This part closes a small grease-filled worm gearbox and carries one end of its output shaft. Datum: the joint face and the shaft's axis. Angles run anticlockwise seen from outside, with the worm at 90°.

- The gearbox body is 84 mm across, with a 66 mm pocket. It has M4 threads on a 75 mm circle at -90°, 15° and 165°.
- The 6202 bearing (35 × 11) lies from 5 mm inside the joint face to 6 mm outside it. A 26 × 7 shaft seal follows directly.
- An 8 mm pin turns with the shaft at 29 mm radius and reaches 5 mm below the cover's outer face. It must be stopped 51° either side of 90°, against 20 N m.
- Two limit switches are held by M2 screws at radius 32.2 (-155°, -33°) and 34.2 (-171.1°, -49.1°).

The bearing load is some 600 N. 300 a year.

Bearing, seal and spigot must share one axis, so this is a turned part: 6061 from a slug, with all three cut in one chucking. Slot and holes are milled and drilled afterwards.

The spigot is 65.9 mm in the 66 mm pocket and 5 mm long. The 35 mm bearing seat starts at its end and is 11 mm deep; the 26 mm seal bore takes the remaining 7. Together they set the plate at 13 mm.

The end stop costs no extra piece. An arc slot 8.4 mm wide and 8 deep lets the pin swing 102° and meets it at both ends. The force is 20 / 0.029 = 690 N. On 8 × 5 mm of contact that is 17 MPa, which the aluminium takes easily.

The three 4.5 mm screw holes lie clear of the slot. The four M2 threads are blind, 5 mm deep, so no grease gets out. Chamfers lead in bearing and seal.

CAD program (FreeCAD, mm):

```python
"""Gearbox cover."""

import math
import FreeCAD as App
import Part
from FreeCAD import Vector

PITCH = {2: 0.4, 3: 0.5, 4: 0.7, 5: 0.8, 6: 1, 8: 1.25, 10: 1.5}
TAP_DRILL = {2: 1.6, 3: 2.5, 4: 3.3, 5: 4.2, 6: 5, 8: 6.8, 10: 8.5}
CLEAR = {3: 3.4, 4: 4.5, 5: 5.5, 6: 6.6, 8: 9}
LEAD_IN = 0.5  # chamfer on bores, spigot and outer rim
BOX_R = 42
POCKET_D = 66
MAIN_BEARING = (15, 35, 11)
SEAL = (15, 26, 7)
COVER_T = 13
COVER_SPIGOT = 5
SPIGOT_PLAY = 0.1
COVER_PCD = 75
COVER_ANGLES = (-90, 15, 165)
STOP_R = 29
STOP_PIN = 8
STOP_SWING = 102
STOP_DEEP = 8
SWITCH_ANGLE, SWITCH_R, SWITCH_SHIFT = 61, 32.1, 7  # each switch's two screws centre on (-7, -32.1), turned 61 degrees either way about the axis
SWITCH_HOLES = 9.5
SWITCH_TAP = 5
BEARING_SEAT = MAIN_BEARING[1]  # H7: the standing rings slide in
Z = Vector(0, 0, 1)


def polar(radius, angle, z=0):
    return Vector(radius * math.cos(math.radians(angle)), radius * math.sin(math.radians(angle)), z)


def drill_depth(size, depth):
    """How deep the tap drill goes under a blind thread."""
    return depth + 2.5 * PITCH[size]


def tapped_hole(size, depth, point):
    """A blind thread down from the point, with the drilled room under it."""
    thread = Part.makeCylinder(size / 2, depth, point, -Z)
    drill = Part.makeCylinder(TAP_DRILL[size] / 2, drill_depth(size, depth), point, -Z)
    return thread.fuse(drill)


def rims(part, diameter, *heights):
    """The circles of that diameter about z, at these heights."""
    return [e for e in part.Edges if isinstance(e.Curve, Part.Circle) and abs(2 * e.Curve.Radius - diameter) < 1e-3
            and any((e.Curve.Center - Vector(0, 0, z)).Length < 1e-3 for z in heights)]


def arc_slot(radius, start, end, width, z, height):
    """A round-ended slot along an arc about z, from z upwards."""
    r = width / 2
    middle = (start + end) / 2
    outer, inner = radius + r, radius - r
    edges = [
        Part.Arc(polar(outer, start, z), polar(outer, middle, z), polar(outer, end, z)).toShape(),
        Part.Arc(polar(outer, end, z), polar(radius, end, z) + polar(r, end + 90), polar(inner, end, z)).toShape(),
        Part.Arc(polar(inner, end, z), polar(inner, middle, z), polar(inner, start, z)).toShape(),
        Part.Arc(polar(inner, start, z), polar(radius, start, z) + polar(r, start - 90), polar(outer, start, z)).toShape(),
    ]
    return Part.Face(Part.Wire(edges)).extrude(Vector(0, 0, height))


COVER_SCREWS = [polar(COVER_PCD / 2, angle) for angle in COVER_ANGLES]
LIMIT_SWITCHES = [App.Placement(Vector(0, 0, 0), App.Rotation(Z, side * SWITCH_ANGLE))
                  * App.Placement(Vector(-SWITCH_SHIFT, -SWITCH_R, 0), App.Rotation()) for side in (-1, 1)]
SWITCH_SCREWS = [seat.multVec(Vector(side * SWITCH_HOLES / 2, 0, COVER_T)) for seat in LIMIT_SWITCHES for side in (-1, 1)]

bottom = Vector(0, 0, -COVER_SPIGOT)
cover = Part.makeCylinder(BOX_R, COVER_T)
cover = cover.fuse(Part.makeCylinder((POCKET_D - SPIGOT_PLAY) / 2, COVER_SPIGOT, bottom))
cover = cover.cut(Part.makeCylinder(SEAL[1] / 2, COVER_SPIGOT + COVER_T, bottom))
cover = cover.cut(Part.makeCylinder(BEARING_SEAT / 2, MAIN_BEARING[2], bottom)).removeSplitter()
cover = cover.makeChamfer(LEAD_IN, rims(cover, POCKET_D - SPIGOT_PLAY, -COVER_SPIGOT) + rims(cover, BEARING_SEAT, -COVER_SPIGOT)
                          + rims(cover, SEAL[1], COVER_T) + rims(cover, 2 * BOX_R, COVER_T))
for point in COVER_SCREWS:
    cover = cover.cut(Part.makeCylinder(CLEAR[4] / 2, COVER_T + 2, point - Z))
# the stop pin swings in this slot
cover = cover.cut(arc_slot(STOP_R, 90 - STOP_SWING / 2, 90 + STOP_SWING / 2, STOP_PIN + 0.4, COVER_T - STOP_DEEP, STOP_DEEP))
for point in SWITCH_SCREWS:
    cover = cover.cut(tapped_hole(2, SWITCH_TAP, point))

result = cover.removeSplitter()
Part.show(result)
```
